- The driver's hands hold this part of a tractor steering wheel all day, often in gloves.
- It covers a welded steel wheel whose mid-plane is z = 0, centred on the steering axis.
- Steel ring: 16 mm tube, 370 mm mean diameter.
- Ring and spokes are chrome plated.
- Spokes: 5 mm flat steel in the same plane, at 20, 160 and 270 degrees. The first two are 30 mm wide where they meet the ring, the third 104 mm.
- Thumbs rest at the two upper spokes.
- Forces: 86 N along the rim in normal steering, 300 N when a driver leans on it.
- It must not turn or creep on the steel.
- Sun, sweat, mud and rain; -25 to 55 °C.
- 3,000 a year.

A grip that must never creep on its ring is best formed on it. The finished steel wheel is laid in a mould and integral-skin foam is poured round it. Foam holds poorly on bright chrome, so the plating that it will cover is first roughened, degreased and brushed with a primer for polyurethane on chrome. The foam then bonds to the ring and grows its own closed skin. Pouring needs little pressure, so the mould stays cheap at 3,000 a year.

The grip is 30 mm thick, which leaves 7 mm of foam all round the 16 mm tube. Its outside diameter is 400 mm.

At the two upper spokes the foam runs inward as thumb rests. Each starts at 136 mm radius, 42 mm wide and 15 mm thick, and grows to 104 by 25 mm where it melts into the rim. That puts 5 mm of foam over the middle of each spoke face at the thin end. Since the rests wrap the spokes, they also lock the grip against turning.

Every section is round or elliptical about the wheel's plane, so the mould parts there without undercuts.

The part in build123d (millimetres):

```python
"""Wheel grip."""

from build123d import *

RIM_D = 400
GRIP_D = 30
RIM_R = (RIM_D - GRIP_D) / 2
RING_TUBE_D = 16
SPOKE_T, SPOKE_HUB_D, SPOKE_BORE = 5, 88, 42
SIDE_SPOKES, LOWER_SPOKE = (20, 160), 270
SIDE_SPOKE_EDGE = [(30, 26), (82, 22), (140, 15), (182, 15)]  # along the spoke, half width
LOWER_SPOKE_EDGE = [(30, 29), (126, 18, 14), (142, 30, 20), (160, 38, 12), (168, 52), (182, 52)]
SIDE_SLOT, LOWER_SLOT, SLOT_W = (86, 121), (58, 114), 8
THUMB_PAD = [(136, 42, 15), (145, 44, 19), (155, 52, 22), (165, 70, 25), (175, 94, 26), (184, 104, 25)]  # along the spoke, width, thickness
CUT = Mode.SUBTRACT


def section(points, plane=Plane.XZ):
    """A closed outline; a third number rounds that corner."""
    with BuildSketch(plane) as sketch:
        Polygon(*[p[:2] for p in points], align=None)
        for x, y, radius in (p for p in points if len(p) > 2):
            fillet(sketch.vertices().sort_by_distance((x, y, 0))[0], radius)
    return sketch.sketch


def spoke_outline():
    with BuildSketch() as plate:
        Circle(SPOKE_HUB_D / 2)
        for turns, edge, slot in ((SIDE_SPOKES, SIDE_SPOKE_EDGE, SIDE_SLOT), ((LOWER_SPOKE,), LOWER_SPOKE_EDGE, LOWER_SLOT)):
            with Locations(*[Rot(0, 0, a) for a in turns]):
                add(section([*[(p[0], -p[1], *p[2:]) for p in edge], *edge[::-1]], Plane.XY))
                with Locations((sum(slot) / 2, 0)):
                    SlotOverall(slot[1] - slot[0], SLOT_W, mode=CUT)
        Circle(RIM_R - RING_TUBE_D / 2, mode=Mode.INTERSECT)
        Circle(SPOKE_BORE / 2, mode=CUT)
    return plate.sketch


def grip_skin():
    with BuildPart() as pad:
        for x, wide, thick in THUMB_PAD:
            with BuildSketch(Plane.YZ.offset(x)):
                Ellipse(wide / 2, thick / 2)
        loft()
    with BuildPart() as skin:
        Torus(RIM_R, GRIP_D / 2)
        with Locations(*[Rot(0, 0, a) for a in SIDE_SPOKES]):
            add(pad.part)
    return skin.part


def wheel_armature():
    """The room that ring and spokes take in the foam; the foam fills the fillet of the welds."""
    with BuildPart() as armature:
        extrude(spoke_outline(), amount=SPOKE_T / 2, both=True)
        with BuildSketch(Plane.XY.offset(-SPOKE_T / 2)):
            for turns, edge in ((SIDE_SPOKES, SIDE_SPOKE_EDGE), ((LOWER_SPOKE,), LOWER_SPOKE_EDGE)):
                with Locations(*[Rot(0, 0, a) * Pos(RIM_R, 0) for a in turns]):
                    Rectangle(2 * RING_TUBE_D + 8, 2 * edge[-1][1])
            Circle(RIM_R, mode=Mode.INTERSECT)
            Circle(RIM_R - RING_TUBE_D / 2 - 1, mode=CUT)
        extrude(amount=SPOKE_T)
        Torus(RIM_R, RING_TUBE_D / 2)
    return armature.part


with BuildPart() as grip:
    add(grip_skin())
    add(wheel_armature(), mode=CUT)

result = grip.part
```
